One of two identical plates that face each other, one turned over about x, and form a toy robot's gearbox. 200,000 a year.

Datum: axle's line at the middle between the plates; x backward, z outward.

- Two motors, 25 mm long, 20 mm round, 15 mm over flats, lie between the plates at x -32, y ±9. At y +9 a 6 mm nose comes through; at y -9, the other motor's 10 mm tail.
- Gears turn on 2 x 22 mm steel pins at x -32, -21.5 and -11, y 0. Their inner faces run at z 15.2, 18.7 and 22.2.
- Axle: 5 mm head from z 9.8 to 11.3; 5.55 mm bush from 11.3 to 14.3, with an 8 mm flange outside that. Both wheels are pressed on at once, against the heads.
- A gear cover sits on the outer face, z 14.1, with 2.6 x 10 mm self-tapping screws at (9.2, -12.2) and (-45.5, 6).
- Two upright posts below carry the gearbox, by two more such screws, at x -7 and -18, z 0, tops at y -1.6 (one side) or +1.6 (the other).
- Keep within y ±18.

The motors set the spacing: the plates stand 25 mm apart and clamp them end to end, with short ribs against the flats so they cannot turn.

Each plate is 1.6 mm nylon, moulded, with everything else growing from it. Nylon is tough enough for self-tapping screws and runs well against an acetal bush. Two posts cross to the opposite plate and take the screws that come through its cover, so the same two screws close cover and gearbox.

The pins are pressed 0.04 mm tight into bosses that end 0.2 mm short of each gear. The bush's bore is 5.8 mm: the bush swells when the axle is pressed into it, and 0.25 mm of play beforehand keeps it turning freely.

Behind the axle's head a 7 mm post runs to the middle and meets its twin. When both wheels are pressed on, the force passes straight from head to head through these posts instead of bending the plates. A slotted tab just off the middle plane lies on the other plate's tab, and two screws hold both down.

The model, in CadQuery:

```python
"""Gear case. The plate that carries one side's motor, pins and axle, and clamps the other side's motor by its tail."""

import math
import cadquery as cq

PIN_DRAFT = 0.6  # bosses, wells and ribs
SHELL_PILOT = 2.15
SHELL_CLEAR = 2.8
SHELL_BOSS = 5.2
AXLE_Z = 34.0
BAY_TOP = 16.0
MODULE = 0.5
STAGES = ((8, 28), (10, 32), (10, 32), (10, 34))  # teeth, from the motor to the axle
CENTRES = [MODULE * (small + large) / 2 for small, large in STAGES]
GEAR_X = (-sum(CENTRES[1:]), -sum(CENTRES[2:]), -CENTRES[3])
MOTOR_AT = (GEAR_X[0], CENTRES[0])
MOTOR_FLATS = 15.0
MOTOR_L = 25.0
MOTOR_NOSE = 6.0
MOTOR_TAIL = 10.0
CASE_Z = MOTOR_L / 2
CASE_T = 1.6
CASE_OUTLINE = (-49.0, 12.6, AXLE_Z - BAY_TOP)  # front, back, half height
CASE_POSTS = ((9.2, 12.2), (-45.5, -6.0))  # the screws of the same side stand opposite
MOUNTS = (-7.0, -18.0)
THRUST_D, THRUST_BORE = 7.0, 3.6  # the post behind the axle's head
PIN_D = 2.0
PINS_Z = (CASE_Z, CASE_Z + 1, CASE_Z + 1)
PIN_PRESS = 0.04
CLUSTERS = (((15.2, 17.7), (17.7, 22.2)), ((18.7, 21.2), (28.4, 32.9)), ((29.4, 32.4), (22.2, 29.4)))  # wheel, pinion: from and to
AXLE_FROM = 11.3
AXLE_HEAD_T = 1.5
BUSH_D = 5.55
END_PLAY = 0.2
BUSH_PLAY, BUSH_BOSS = 0.25, 8.7  # in the bores of case and cover, before the axle is pressed in and swells the bush; the bosses round them
AXLE_BORE_Z = AXLE_FROM - AXLE_HEAD_T - 0.15


def tan(angle):
    return math.tan(math.radians(angle))


def rod(a, b, d):
    """A round boss or core pin, d across at a, that grows toward b by its draft."""
    a, b = cq.Vector(a), cq.Vector(b)
    length = (b - a).Length
    return cq.Workplane(obj=cq.Solid.makeCone(d / 2, d / 2 + length * tan(PIN_DRAFT), length, a, b - a))


def fin(xs, ys, zs):
    """A rib between these limits, which grows by its draft from the first height to the second."""
    (x0, x1), (y0, y1), (z0, z1) = xs, ys, zs
    g = (z1 - z0) * tan(PIN_DRAFT)
    return (
        cq.Workplane("XY", origin=((x0 + x1) / 2, (y0 + y1) / 2, z0))
        .rect(x1 - x0, y1 - y0)
        .workplane(offset=z1 - z0)
        .rect(x1 - x0 + 2 * g, y1 - y0 + 2 * g)
        .loft(ruled=True)
    )


def pilot(at, way, depth, d=SHELL_PILOT, draft=PIN_DRAFT):
    """The hole for a self-tapping screw, with its lead-in. It runs up (way 1) or down (-1)."""
    profile = [(0, -0.3), (d / 2 + 0.3, -0.3), (d / 2 + 0.3, 0), (d / 2, 0.3), (d / 2 - (depth - 0.3) * tan(draft), depth), (0, depth)]
    return (
        cq.Workplane("XZ", origin=at)
        .polyline([(r, way * h) for r, h in profile])
        .close()
        .revolve(360, (0, 0, 0), (0, 1, 0))
    )


def mounting_tab():
    """Lies on the other case's tab; two screws go down through the slots of both."""
    tip = -4.0
    r = SHELL_CLEAR / 2
    tab = fin((MOUNTS[1] - 3.2, MOUNTS[0] + 3.2), (0.07, CASE_T - 0.04), (tip, CASE_Z))
    for x in MOUNTS:
        slot = (
            cq.Workplane("XZ")
            .moveTo(x - r, 0)
            .threePointArc((x, r), (x + r, 0))
            .lineTo(x + r + 0.15, tip - 1)
            .lineTo(x - r - 0.15, tip - 1)
            .close()
            .extrude(3, both=True)
        )
        tab = tab.cut(slot)
    return tab


front, back, high = CASE_OUTLINE
face, (mx, my) = CASE_Z + CASE_T, MOTOR_AT
tops = [min(wheel[0], pinion[0]) - END_PLAY for wheel, pinion in CLUSTERS]

case = (
    cq.Workplane("XY", origin=((front + back) / 2, 0, CASE_Z))
    .rect(back - front, 2 * high)
    .extrude(CASE_T)
    .edges("|Z")
    .fillet(3.5)
    .faces(">Z")
    .workplane(origin=(0, 0, face))
    .pushPoints([MOTOR_AT])
    .hole(MOTOR_NOSE + 0.1)
    .pushPoints([(mx, -my)])
    .hole(MOTOR_TAIL + 0.1)
    .pushPoints([(x, -y) for x, y in CASE_POSTS])
    .hole(SHELL_CLEAR)
)

for x, top, d in zip(GEAR_X, tops, (4.6, 4.8, 3.8)):
    case = case.union(rod((x, 0, top), (x, 0, face - 0.5), d))
case = case.union(rod((0, 0, AXLE_BORE_Z - CASE_T), (0, 0, face), BUSH_BOSS))
case = case.union(rod((0, 0, 0), (0, 0, AXLE_BORE_Z), THRUST_D))  # meets the other case's post: it backs the axle while both wheels are pressed on at once
for x, y in CASE_POSTS:
    case = case.union(rod((x, y, -CASE_Z), (x, y, CASE_Z), SHELL_BOSS))

between = my - MOTOR_FLATS / 2 - 0.1
outside = my + MOTOR_FLATS / 2 + 0.1, high - 0.2
under = cq.Workplane("XY", origin=(mx, 0, CASE_Z))
case = case.union(under.pushPoints([(-4.7, 0), (4.7, 0)]).rect(1.4, 2 * between).extrude(-2.5))  # against the motors' flats
case = case.union(cq.Workplane("XY", origin=(mx, 0, CASE_Z)).rect(9, 2 * between).extrude(-1))  # closes the first pin's seat
case = case.union(
    cq.Workplane("XY", origin=(mx, 0, CASE_Z))
    .pushPoints([(0, way * sum(outside) / 2) for way in (-1, 1)])
    .rect(6, outside[1] - outside[0])
    .extrude(-2.5)
)
case = case.union(mounting_tab())
case = case.union(fin((MOUNTS[0] + 3, 0.5 - THRUST_D / 2), (0.07, CASE_T - 0.04), (0.2, CASE_Z)))  # with a web to the post

for x, y in CASE_POSTS:
    case = case.cut(pilot((x, y, -CASE_Z), 1, 10))
    case = case.cut(rod((x, y, -CASE_Z + 9.5), (x, y, face), 2.5))
for x, top, z in zip(GEAR_X, tops, PINS_Z):
    case = case.cut(pilot((x, 0, top), -1, top - z, PIN_D - PIN_PRESS, 0))
case = case.cut(pilot((0, 0, face), -1, face - AXLE_BORE_Z, BUSH_D + BUSH_PLAY, 0))
case = case.cut(rod((0, 0, AXLE_BORE_Z - 2), (0, 0, -1), THRUST_BORE))

result = case
```
